- A separate mounting plate under the emergency stop at the right end of a lathe's console.
- It lies on the console's sloping face, 2 mm sheet, which is 78 mm from bend to bend.
- Datum: the button's centre, in the middle of that slope.
- Button: 22 mm neck through plate and console, a 60 mm yellow ring on top and a 28 mm fixing ring behind the console. The neck's thread reaches 14 mm below the ring.
- The plate must stay put, and must not turn, when the button is taken out.
- Load: a slap of the hand, straight onto the console.
- Splashed with coolant.
- Quantity: 300 a year.

The console backs the whole plate, so a slap puts no bending into it. Sheet of 1.5 mm is enough, and with the console's 2 mm it uses only 3.5 of the 14 mm of neck. It is laser-cut from DC01 and powder coated.

The plate is 112 × 62 mm. Its height shows 1 mm beyond the yellow ring on each side and leaves 8 mm to each bend of the console, so it lies flat. Its length makes room for an M4 screw at each end, 46 mm from the centre. There the screw heads stand 12 mm clear of the ring, and their nuts are clear of the fixing ring behind.

Two screws also stop the plate turning when the button is out. The centre hole is 22.3 mm for the 22 mm neck, and the corners have a 3 mm radius.

CAD program (build123d, mm):

```python
"""Stop plate."""

import math
from build123d import *

PLANES = {"X": Plane.YZ, "Y": Plane.XZ, "Z": Plane.XY}
ORIGIN = (0, 0)


def grid(us, vs):
    return [(u, v) for u in us for v in vs]


THIN = 1.5
CLEAR = {4: 4.5, 5: 5.5, 6: 6.6, 8: 9, 10: 11, 12: 13.5}
BUTTON_HOLE = 22.3
STOP_PLATE, STOP_PLATE_SCREWS = (112, 62), grid((-46, 46), [0])


def rect(u0, u1, v0, v1, r=0):
    return [(u0, v0, r), (u1, v0, r), (u1, v1, r), (u0, v1, r)]


def centred(w, h, r=0, at=ORIGIN):
    return rect(at[0] - w / 2, at[0] + w / 2, at[1] - h / 2, at[1] + h / 2, r)


def disc(d, at=ORIGIN):
    return Face(Wire.make_circle(d / 2, Plane((*at, 0))))


def bordered(*edges):
    """A face inside lines (two points each) and arcs (three)."""
    return Face(Wire([Edge.make_line(*e) if len(e) == 2 else Edge.make_three_point_arc(*e) for e in edges if math.dist(e[0], e[-1]) > 1e-6]))


def face_of(outline):
    if isinstance(outline, Face):
        return outline
    corners = []
    for before, point, after in zip(outline[-1:] + outline[:-1], outline, outline[1:] + outline[:1]):
        here, r = Vector(*point[:2]), sum(point[2:])
        a, b = (Vector(*before[:2]) - here).normalized(), (Vector(*after[:2]) - here).normalized()
        half = math.radians(a.get_angle(b)) / 2
        arc = [a * (r / math.tan(half)), (a + b).normalized() * (r / math.sin(half) - r), b * (r / math.tan(half))] if r else [Vector()]
        corners.append([tuple(here + v)[:2] for v in arc])
    return bordered(*[edge for this, then in zip(corners, corners[1:] + corners[:1]) for edge in (this, (this[-1], then[0]))])


def prism(axis, outline, a, b, mode=Mode.ADD, at=(ORIGIN,)):
    """Extrudes an outline, or copies of it, from a to b along an axis."""
    plane, sense = PLANES[axis], -1 if axis == "Y" else 1
    with BuildSketch(plane.offset(sense * a)) as sketch:
        with Locations(*at):
            add(face_of(outline))
    extrude(sketch.sketch, amount=abs(b - a), dir=plane.z_dir * math.copysign(1, sense * (b - a)), mode=mode)


def cut(axis, outline, a, b, at=(ORIGIN,)):
    prism(axis, outline, a, b, Mode.SUBTRACT, at)


def holes(axis, d, points, a, b):
    cut(axis, disc(d), a, b, points)


def flat(axis, outline, a, b, *drilled):
    """A flat piece with rows of holes, each a diameter and its places."""
    with BuildPart() as piece:
        prism(axis, outline, a, b)
        for d, points in drilled:
            holes(axis, d, points, a, b)
    return piece.part


result = flat('Z', centred(*STOP_PLATE, 3), 0, THIN, (BUTTON_HOLE, [ORIGIN]), (CLEAR[4], STOP_PLATE_SCREWS))
```
